- Insulates one coil side from the steel of a motor's stator.
- The slot, by radius from the motor's axis: 5.7 mm wide at 59.2 mm, widening evenly to 9.0 mm at 78 mm, where the corners have a 2 mm radius. Its mouth towards the axis is 3 mm wide.
- The stack is 260 mm long, with sharp sheet edges at both ends. The winding heads begin 5 mm beyond it.
- A separate cap closes the mouth as the coil goes in, and needs something to lap against.
- Fed from a 400 V drive; winding up to 155 °C; impregnated with resin afterwards.
- Every tenth of a millimetre taken here is lost to copper.
- 36 in each motor, 108,000 a year.

A thin sheet folded to a U takes the least room from the copper. I use PET-based slot insulation of class F, 0.3 mm thick, cut on a steel-rule die and folded hot over a form. At 108,000 a year the form soon earns its place.

The U follows the slot's flanks with 0.05 mm of play. Its outer corners have a 1.95 mm radius, so they lie into the slot's 2 mm corners instead of bridging them.

Both legs reach a radius of 59.3 mm, right up to the tooth tips. The closing cap can then lap the liner over several millimetres, and no bare steel faces the wire.

The length is 266 mm, which leaves 3 mm standing out at each end. That keeps the wires off the sheet edges where they bend, and still stops 2 mm short of the winding head.

The part in FreeCAD (millimetres):

```python
"""Slot liner."""

import math
import FreeCAD as App
import Part
from FreeCAD import Vector

LAMINATION_T = 0.5
LAMINATIONS = 520
STACK_L = LAMINATIONS * LAMINATION_T
SLOTS = 36
SLOT_FROM = 59.2
SLOT_TO = 78
SLOT_R = 2
TOOTH_W = 4.6
LINER_T = 0.3
LINER_PAST = 3  # cuff beyond each end of the stack
SLOT_PLAY = 0.05


def tan(degrees):
    return math.tan(math.radians(degrees))


def slot_half(radius, inset=0):
    """Half the width of a slot between teeth with parallel flanks."""
    return radius * tan(180 / SLOTS) - (TOOTH_W / 2 + inset) / math.cos(math.pi / SLOTS)


LINER_L = STACK_L + 2 * LINER_PAST
LINER_R = SLOT_R - SLOT_PLAY - LINER_T
WEDGE_FROM = SLOT_FROM + SLOT_PLAY


def channel_line(lip, back, inset):
    """The line of a U that follows both flanks of a slot."""
    return [
        Vector(lip, -slot_half(lip, inset), 0),
        Vector(back, -slot_half(back, inset), 0),
        Vector(back, slot_half(back, inset), 0),
        Vector(lip, slot_half(lip, inset), 0),
    ]


def fillet_bends(shape, x, radius):
    """Round the two lengthwise edges at this x."""
    edges = [
        e for e in shape.Edges
        if abs(e.CenterOfMass.x - x) < 1e-4 and abs(e.Length - LINER_L) < 1e-4
    ]
    return shape.makeFillet(radius, edges)


# reaches up to the tips of the teeth
lip = WEDGE_FROM + SLOT_PLAY
lip_skew = LINER_T / 2 * math.sin(math.pi / SLOTS)  # the lips are cut square to the sheet
outer_back = SLOT_TO - SLOT_PLAY
inner_back = outer_back - LINER_T

outer = channel_line(lip - lip_skew, outer_back, SLOT_PLAY)
inner = channel_line(lip + lip_skew, inner_back, SLOT_PLAY + LINER_T)
section = Part.Face(Part.makePolygon(outer + inner[::-1] + outer[:1]))
liner = section.extrude(Vector(0, 0, LINER_L))

# inside of the bends first, so that the wall is never cut through
liner = fillet_bends(liner, inner_back, LINER_R)
liner = fillet_bends(liner, outer_back, LINER_R + LINER_T)

result = liner
Part.show(result)
```
